In a robot's wrist, a hollow bevel gear takes the drive from one tube and lets a second shaft pass through its middle. All distances are from the cone's apex.

1. Mating gear: straight bevel, 16 teeth, module 2.75, 20° pressure angle, axes at 90°, ratio 1:1.
2. Two ball bearings 40 x 52 x 7, at 30 and at 49, retained at 56.
3. An oil seal for a 40 shaft runs between them.
4. Drive tube: involute spline, module 0.5, 58 teeth, 20° pressure angle, 30 over the tips; it slides in from the rear and ends at 36.
5. Inner shaft: 16 in diameter, turning at its own speed, with a seal 24 x 7 between the two.
6. Peak 7 N m, up to 3,300 rpm, oil on the gear's side. Yearly: 450.

Gear, journal and socket share one axis and little room, so they are one piece, turned from 16MnCr5. The teeth are milled, the piece is case-hardened and the journal ground.

The teeth are 8 mm wide. At the mean radius of 19 mm, 7 N m push with about 370 N, some 60 MPa at the tooth's root, so the gear can stay this small.

Behind the gear a 43 mm shoulder stops the first bearing. The journal is 40 up to the end at 61, with a snap ring groove at 56, and the oil seal runs on the same ground surface.

Behind a shallow recess in the gear's face, the bore grows toward the rear, so that these steps are reached from there: 20 to clear the inner shaft by 2 mm, a 24 pocket for the seal, then the spline. The spline can't be cut right through, so it runs out into an undercut 5 long. At least 4.4 mm of wall remains over spline and undercut.

CAD program (build123d, mm):

```python
"""Bevel quill."""

import math
from collections import namedtuple
from build123d import *

SPLINE_MODULE, SPLINE_PLAY, SPLINE_FLANK = 0.5, 0.03, 0.75  # involute splines, centred on their tips and greased
RUN_OUT = 5
UP = (Align.CENTER, Align.CENTER, Align.MIN)
Round = namedtuple("Round", "outside bore grooves inner_grooves", defaults=[(), (), ()])  # a turned piece: (r, z) rising; grooves (d, from, to)
Clip = namedtuple("Clip", "groove edge thickness")
SHAFT_CLIPS = {12: Clip(11.5, 16, 1), 15: Clip(14.3, 19, 1), 20: Clip(19.2, 22.7, 1.2), 30: Clip(29, 33.6, 1.5), 40: Clip(39, 43.6, 1.5)}  # 12, 15: DIN 471; the others: snap rings SW


def polar(radius, angle, about=(0, 0)):
    return about[0] + radius * math.cos(math.radians(angle)), about[1] + radius * math.sin(math.radians(angle))


def oblong(x0, x1, y0, y1, radius=0):
    return [(x0, y0, radius), (x1, y0, radius), (x1, y1, radius), (x0, y1, radius)]


def corners(points):
    """Each corner of an outline (x, y, radius), with the ways in and out and the angle between them."""
    for k, p in enumerate(points):
        here = Vector(*p[:2])
        into = (here - Vector(*points[k - 1][:2])).normalized()
        out = (Vector(*points[(k + 1) % len(points)][:2]) - here).normalized()
        yield here, into, out, math.atan2(into.cross(out).Z, into.dot(out)), p[2] if len(p) > 2 else 0


def outline(points):
    """The face inside an outline with rounded corners."""
    bends, edges = [], []
    for here, into, out, turn, radius in corners(points):
        leg = radius * math.tan(abs(turn) / 2)
        crown = here + (out - into).normalized() * (radius / math.cos(turn / 2) - radius) if radius else None
        bends.append((here - into * leg, crown, here + out * leg))
    for (start, crown, end), following in zip(bends, bends[1:] + bends[:1]):
        if crown is not None:
            edges.append(Edge.make_three_point_arc(start, crown, end))
        if (following[0] - end).length > 1e-5:
            edges.append(Edge.make_line(end, following[0]))
    return Face(Wire(edges))


def prism(points, z0, z1, on=Plane.XY, mode=Mode.ADD):
    extrude(on.offset(z0) * outline(points), abs(z1 - z0), dir=on.z_dir * math.copysign(1, z1 - z0), mode=mode)


def revolved(points, on=Plane.XY, mode=Mode.ADD):
    """A section (r, z, radius) revolved about the plane's normal."""
    revolve(Plane(on.origin, on.x_dir, -on.y_dir) * outline(points), Axis(on.origin, on.z_dir), mode=mode)


def discs(d, z0, z1, on=Plane.XY, at=((0, 0),), mode=Mode.ADD):
    with Locations(*[on.location * Pos(x, y, min(z0, z1)) for x, y in at]):
        Cylinder(d / 2, abs(z1 - z0), align=UP, mode=mode)


def sleeve(bore, d, z0, z1, on=Plane.XY, mode=Mode.ADD):
    revolved(oblong(bore / 2, d / 2, z0, z1), on, mode)


def stepped(start, *steps, lead=0.5, inside=False):
    """The line (r, z) of a shaft or bore through steps (d, up to z), with a chamfer on each outer corner."""
    sign, line = -1 if inside else 1, []
    for k, (d, end) in enumerate(steps):
        r, edge = d / 2, d / 2 - sign * lead
        line += [(edge, start), (r, start + lead)] if k == 0 or sign * (d - steps[k - 1][0]) > 0 else [(r, start)]
        line += [(r, end - lead), (edge, end)] if k == len(steps) - 1 or sign * (d - steps[k + 1][0]) > 0 else [(r, end)]
        start = end
    return line


def turned(shape, on=Plane.XY):
    """A turned body. A bore that ends on the axis is blind."""
    low, high, bore = shape.outside[0][1], shape.outside[-1][1], list(shape.bore)
    below = [(0, low)] if not bore or bore[0][1] > low else []
    above = [(0, high)] if not bore or bore[-1][1] < high else []
    revolved([*shape.outside, *above, *reversed(bore), *below], on)
    for d, z0, z1 in shape.grooves:
        sleeve(d, d + 40, z0, z1, on, Mode.SUBTRACT)
    for d, z0, z1 in shape.inner_grooves:
        discs(d, z0, z1, on, mode=Mode.SUBTRACT)


def clip_groove(clip, z, side=1):
    """The groove of a retaining ring that bears on the face at z, from above or below."""
    return clip.groove, *sorted((z, z + side * (clip.thickness + 0.1)))


def flank(module, teeth, backlash, count=5):
    """Points (radius, angle from the tooth's middle) up a 20 degree involute flank."""
    pitch, pressure = module * teeth / 2, math.radians(20)
    base = pitch * math.cos(pressure)
    low = max(base, pitch - 1.25 * module)
    half = (math.pi * module - 2 * backlash) / (4 * pitch) + math.tan(pressure) - pressure
    radii = [low + (pitch + module - low) * (k / (count - 1)) ** 1.5 for k in range(count)]
    return [(r, math.degrees(half - math.tan(math.acos(base / r)) + math.acos(base / r))) for r in radii]


def spline_teeth(d):
    return round(d / SPLINE_MODULE) - 2


def spline_bore(d):
    return d - 2 * SPLINE_FLANK


def hub_spline(d):
    """The outline that is shaped in a hub for a splined shaft, d over its tips."""
    teeth = spline_teeth(d)
    side = flank(SPLINE_MODULE, teeth, 0, 3)
    return [polar(r + SPLINE_PLAY, 360 * k / teeth + hand * a) for k in range(teeth) for hand in (-1, 1) for r, a in side[::-hand]]


BEVEL_MODULE, BEVEL_TEETH, BEVEL_BACKLASH, BEVEL_TOE, BEVEL_DISH = 2.75, 16, 0.12, 15, 18
BEVEL_CONE = [(17.6, BEVEL_TOE), (23.7, 20.2), (23.7, 20.6), (18.3, 26)]
BEVEL_RECESS = [(14.5, BEVEL_TOE), (14.2, BEVEL_TOE + 0.3), (14.2, BEVEL_DISH)]
JOURNAL_Z = 30
QUILL_D = 40
QUILL_CASE_END = 56
QUILL_END = 61
QUILL_SOCKET = (30, 33)
QUILL_SEAL = (24, 24)
BEVEL_QUILL = Round([*BEVEL_CONE[:3], (21.5, 22.8), (21.5, JOURNAL_Z), (QUILL_D / 2, JOURNAL_Z), (QUILL_D / 2, QUILL_END - 2), (QUILL_D / 2 - 0.55, QUILL_END)],
                    [*BEVEL_RECESS, *stepped(BEVEL_DISH, (20, QUILL_SEAL[1]), (QUILL_SEAL[0], QUILL_SOCKET[1]), (spline_bore(QUILL_SOCKET[0]), QUILL_END), lead=1, inside=True)],
                    [clip_groove(SHAFT_CLIPS[QUILL_D], QUILL_CASE_END)], [(QUILL_SOCKET[0] + 1, QUILL_SOCKET[1], QUILL_SOCKET[1] + RUN_OUT)])


def bevel_gap_section():
    """One tooth gap at the heel, in the plane of the back cone."""
    cone, virtual = BEVEL_MODULE * BEVEL_TEETH / math.sqrt(2), BEVEL_TEETH * math.sqrt(2)
    side = [polar(r, 180 / virtual - a, (-cone, 0)) for r, a in flank(BEVEL_MODULE, virtual, BEVEL_BACKLASH, 3)]
    other = [(u, -v) for u, v in reversed(side)]
    heel = Plane(Vector(1, 0, 1).normalized() * cone, (1, 0, -1), (1, 0, 1))
    arcs = [other, [other[-1], (-1.25 * BEVEL_MODULE, 0), side[0]], side]
    return [heel * Edge.make_three_point_arc(*arc) for arc in arcs] + [heel * Edge.make_line(side[-1], other[0])]


def bevel_teeth():
    with BuildPart(mode=Mode.PRIVATE) as gap:
        heel = Face(Wire(bevel_gap_section()))
        loft([heel.scale(k, about=(0, 0, 0)) for k in (0.6, 1.15)], ruled=True)
    with PolarLocations(0, BEVEL_TEETH):
        add(gap.part, mode=Mode.SUBTRACT)


with BuildPart() as part:
    turned(BEVEL_QUILL)
    bevel_teeth()
    prism(hub_spline(QUILL_SOCKET[0]), QUILL_SOCKET[1] + RUN_OUT, QUILL_END, mode=Mode.SUBTRACT)

result = part.part
```
